- Swings a disposable scalpel blade out of a knife handle, through 180°.
- Datum: pivot axis, mid-thickness, shut; X to the tail, Y to the spine.
- Blade: 55 x 11 x 0.4, shank 8.5, heel cut at 30°. Its slot starts 5 mm from the heel: 13 x 4, then 2 wide, 24 in all; estimated, limits unknown. Changed without tools; point no further than X 70.
- Liners 3.5 mm apart. Pivot 3.97 mm. A bearing on each side, 7.8 across with 1 mm balls, runs on the liner.
- Fixed 2 mm stop pin at (-6, 0).
- Lock leaf, open: end face at X 5.6, Y -9.5 to -6.5, covering 0.8 mm from the -Z side.
- Shut: a 1.5 mm sprung ball at (7.2, -7), 3.7 N, on the -Z side.
- An index finger above the spine (Y 9.5 to 18) starts it with 3 to 12 N.
- 40 N on edge or back, 55 mm from the pivot.
- Wet use; 2,000 yearly.

Ball, pin and lock all bear on this piece, so it is 420 stainless, laser-cut, milled and hardened to 54 HRC. The tang is 2.5 mm thick. Bearing pockets 0.5 deep leave a 1.5 mm bore, which sees 327/(4 x 1.5) = 54 MPa.

A half-ring slot, 2.4 wide at 6 mm radius, meets the pin at both ends of the swing. The lock face is a 7.5° ramp, shallow enough to wedge at a friction above 0.13. The ball drops into a 1.3 mm hole, whose rim sets the force on a tab 6 mm above the spine: about 5 N at a friction of 0.1, and dry, at 0.3, 3.7 x tan(60.1° + 16.7°) x 10/15.5 = 10 N. A 1.38 mm hole would take 3.7 x tan(66.9° + 16.7°) x 10/15.5 = 21 N dry, 9 N over the brief, and oil is no cure, as it could bring the lock's friction under 0.13. So the hole is milled to ±0.02 mm: at 1.32 mm the dry force is 11.6 N.

For the blade there is a bayonet 23.7 long, 3.8 and 1.9 wide, cut small because the slot's limits are unknown. Its 0.45 mm grooves have flared mouths. The heel snaps behind a 0.7 mm step, rests on a 0.2 mm pad, and is lifted at a nick in the carrier's back.

CAD program (CadQuery, mm):

```python
"""Carrier."""

from math import asin, cos, degrees, hypot, radians, sin, sqrt, tan
import cadquery as cq

HEIGHT = 19
TOP = HEIGHT / 2
CORNER_R = 2
TANG = 2.5
GAP = 0.5
LINER = 1.2
PIVOT = 4
BEARING_BALL = 1
POCKET_D, POCKET_DEPTH = 8, BEARING_BALL - GAP
SWING = 180
PIN_D = 2
PIN_ORBIT = 6
SLOT_W = 2.4
LOCK_X, LOCK_ANGLE = 5.6, 7.5
LOCK_COVER = 0.8  # at first touch; 1.25 once the wedge has taken up the play of pivot and pin
LEAF_ROOT = 68
LEAF_BEND = 56  # set ahead of the root, so that the pressed leaf doesn't bow into the carrier
BALL_D = 1.5
BALL_PROUD = 0.5
BALL_AT = (7.2, -7)
DETENT_D = 1.3  # the ball seats on the rim, which sets the force on the tab
DETENT_DEPTH = 0.8
DIMPLE_R, DIMPLE = 2, 0.2  # lets the ball climb onto the tang
BALL_ORBIT = hypot(*BALL_AT)
BALL_SINK = BALL_D / 2 - sqrt(BALL_D**2 - DETENT_D**2) / 2
BALL_LIFT = GAP - BALL_PROUD + BALL_SINK  # of the leaf at the ball, with the knife shut
LEAF_L, LEAF_CLOSED = LEAF_ROOT - LOCK_X, degrees(asin(BALL_LIFT / (LEAF_BEND - BALL_AT[0])))
TIP_LIFT = (LEAF_BEND - LOCK_X) * sin(radians(LEAF_CLOSED))
LEAF_SWING = asin((GAP + LOCK_COVER - TIP_LIFT) / LEAF_L)
HEEL_ANGLE = 30
HEEL_X, RAIL_Y = 14, -3
SLOT_FROM, SLOT_L, WIDE_L, WIDE_W, NARROW_W = HEEL_X + 5, 24, 13, 4, 2
RAIL_L, RAIL_W, WEB_W, HEEL_GAP = SLOT_L - 0.3, WIDE_W - 0.2, NARROW_W - 0.1, 1
GROOVE, SAW_D, STEP_H, BAR_W = 0.45, 10, 0.7, 4.5
FLARE_FROM, FLARE_TO, FLARE = 36, 40, 0.2  # the grooves' mouth takes the blade tilted, with its heel on the rail
PAD_H, PAD_L = 0.2, 1.2  # the heel is sprung on this pad, so that the blade doesn't rattle
RAIL_FRONT = SLOT_FROM + SLOT_L - NARROW_W / 2
RAIL_REAR = RAIL_FRONT - RAIL_L + (RAIL_W + WEB_W) / 2
GROOVE_FROM = SLOT_FROM + WIDE_L - 1
BLADE_SEAT = -GROOVE / 2
TANG_R, NOTCH_Y, NOTCH_R, BAR_FROM, BLEND_R, TAB_FOOT = 8.5, 3.5, 1, 26, 10, 7
NICK_X, NICK_DEPTH, NICK_R = 9, 4, 3  # nail nick: the heel overhangs it, and is lifted there
TAB_TOP, TAB_ANGLE, TAB_EDGE_R = 15.5, 55, 0.3
TAB = [(1.4, TAB_TOP, 2.5), (-1.7, TAB_TOP, 1.2), (-2.7, 10.5, 4.5)]  # corners: x, y, radius
LOCK_TOUCH = LEAF_ROOT - LEAF_L * cos(LEAF_SWING) + (TIP_LIFT + LINER / 2) * sin(LEAF_SWING)
RAMP_NEAR = LOCK_TOUCH + (TANG - LOCK_COVER) * tan(radians(LOCK_ANGLE))
RAMP_FAR = LOCK_TOUCH - LOCK_COVER * tan(radians(LOCK_ANGLE))
DIMPLE_AT = (-RAMP_FAR, sqrt(BALL_ORBIT**2 - RAMP_FAR**2))


def rounded(corners):
    """A sketch through corners (x, y, radius)."""
    points = [c[:2] for c in corners]
    shape = cq.Sketch().polygon(points + points[:1])
    for x, y, r in corners:
        if r:
            shape = shape.vertices(cq.selectors.NearestToPointSelector((x, y, 0))).fillet(r).reset()
    return shape


def carrier_outline():
    low, high, nose = RAIL_Y - BAR_W / 2, RAIL_Y + BAR_W / 2, RAIL_FRONT + BAR_W / 2
    foot = TAB[0][0] + (TAB_TOP - TAB_FOOT) / tan(radians(TAB_ANGLE))
    return rounded([(-TANG_R, -TANG_R, TANG_R), (NICK_X, -TANG_R, CORNER_R), (NICK_X + NICK_DEPTH, NICK_DEPTH - TANG_R, NICK_R),
                    (RAIL_REAR, low, BLEND_R), (nose, low, CORNER_R),
                    (nose, high, CORNER_R), (BAR_FROM, high, BLEND_R), (foot, TAB_FOOT, BLEND_R / 2), *TAB,
                    (-RAMP_NEAR, TOP, 0), (-RAMP_NEAR, NOTCH_Y, NOTCH_R), (-TANG_R, NOTCH_Y, NOTCH_R)])


def polar(radius, angle):
    return radius * cos(radians(angle)), radius * sin(radians(angle))


def stop_slot():
    """Half a ring; its ends meet the pin with the knife shut and open."""
    spare = degrees((SLOT_W - PIN_D) / 2 / PIN_ORBIT)
    start, middle, end = 180 + spare, 180 + SWING / 2, 180 + SWING - spare
    inner, outer = PIN_ORBIT - SLOT_W / 2, PIN_ORBIT + SLOT_W / 2
    return (
        cq.Workplane()
        .moveTo(*polar(outer, start))
        .threePointArc(polar(outer, middle), polar(outer, end))
        .tangentArcPoint(polar(inner, end), relative=False)
        .threePointArc(polar(inner, middle), polar(inner, start))
        .tangentArcPoint(polar(outer, start), relative=False)
        .close()
        .extrude(TANG, both=True)
    )


def heel_x(y):
    return HEEL_X + (y - RAIL_Y) * tan(radians(HEEL_ANGLE))


face, far, roof = TANG / 2, RAIL_FRONT + SAW_D, BLADE_SEAT + GROOVE
rail_mid, rail_span = (RAIL_REAR + RAIL_FRONT) / 2, RAIL_FRONT - RAIL_REAR

blank = cq.Workplane().placeSketch(carrier_outline()).extrude(face, both=True)
above = cq.Workplane(origin=(0, TANG_R, 0)).box(4 * TANG_R, TANG_R, 2 * TANG, centered=(True, False, True))
tab = (
    blank.intersect(above)
    .faces("|Z")
    .edges()
    .filter(lambda e: e.Center().y > TOP)
    .fillet(TAB_EDGE_R)
)
part = (
    blank.cut(above)
    .union(tab)
    .cut(stop_slot())
    .cut(cq.Workplane().circle(PIVOT / 2).extrude(TANG, both=True))
)

# bearing pockets
part = part.cut(cq.Workplane().pushPoints([(0, 0, face), (0, 0, -face)]).cylinder(2 * POCKET_DEPTH, POCKET_D / 2))

# the blade's seat round the bayonet
for x, z in ((-HEEL_GAP, BLADE_SEAT + PAD_H), (PAD_L, BLADE_SEAT)):
    part = part.cut(
        cq.Workplane(origin=(0, 0, z))
        .polyline([(heel_x(-TOP) + x, -TOP), (far, -TOP), (far, TOP), (heel_x(TOP) + x, TOP)])
        .close()
        .moveTo(rail_mid, RAIL_Y)
        .slot2D(rail_span + RAIL_W, RAIL_W)
        .extrude(TANG)
    )

# grooves, with the saw's run-out
saw_r = SAW_D / 2
part = part.cut(
    cq.Workplane(origin=(GROOVE_FROM, RAIL_Y, BLADE_SEAT))
    .moveTo(-saw_r, SAW_D)
    .lineTo(-saw_r, WEB_W / 2 + saw_r)
    .tangentArcPoint((saw_r, -saw_r))
    .lineTo(RAIL_FRONT - GROOVE_FROM, WEB_W / 2)
    .tangentArcPoint((0, -WEB_W))
    .lineTo(0, -WEB_W / 2)
    .tangentArcPoint((-saw_r, -saw_r))
    .lineTo(-saw_r, -SAW_D)
    .lineTo(far, -SAW_D)
    .lineTo(far, SAW_D)
    .close()
    .extrude(GROOVE)
)

# their flared mouth
part = part.cut(
    cq.Workplane("XZ", origin=(0, RAIL_Y, 0))
    .polyline([(FLARE_FROM, roof), (far, roof), (far, roof + FLARE), (FLARE_TO, roof + FLARE)])
    .close()
    .extrude(BAR_W, both=True)
)
part = part.union(cq.Workplane(origin=(rail_mid, RAIL_Y, 0)).slot2D(rail_span + WEB_W, WEB_W).extrude(face))

# slope that the heel slides down
part = part.cut(
    cq.Workplane("XZ", origin=(0, RAIL_Y, 0))
    .polyline([(SLOT_FROM, BLADE_SEAT + STEP_H), (RAIL_FRONT, face), (SLOT_FROM, face)])
    .close()
    .extrude(BAR_W, both=True)
)

# lock ramp
part = part.cut(
    cq.Workplane("XZ", origin=(0, NOTCH_Y + NOTCH_R, 0))
    .polyline([(-RAMP_NEAR, face), (-RAMP_NEAR, -face), (-RAMP_FAR, -face)])
    .close()
    .extrude(-TOP)
)

part = part.cut(cq.Workplane(origin=(*BALL_AT, -face)).cylinder(2 * DETENT_DEPTH, DETENT_D / 2))
part = part.cut(cq.Workplane(origin=(*DIMPLE_AT, DIMPLE - DIMPLE_R - face)).sphere(DIMPLE_R))

result = part
```
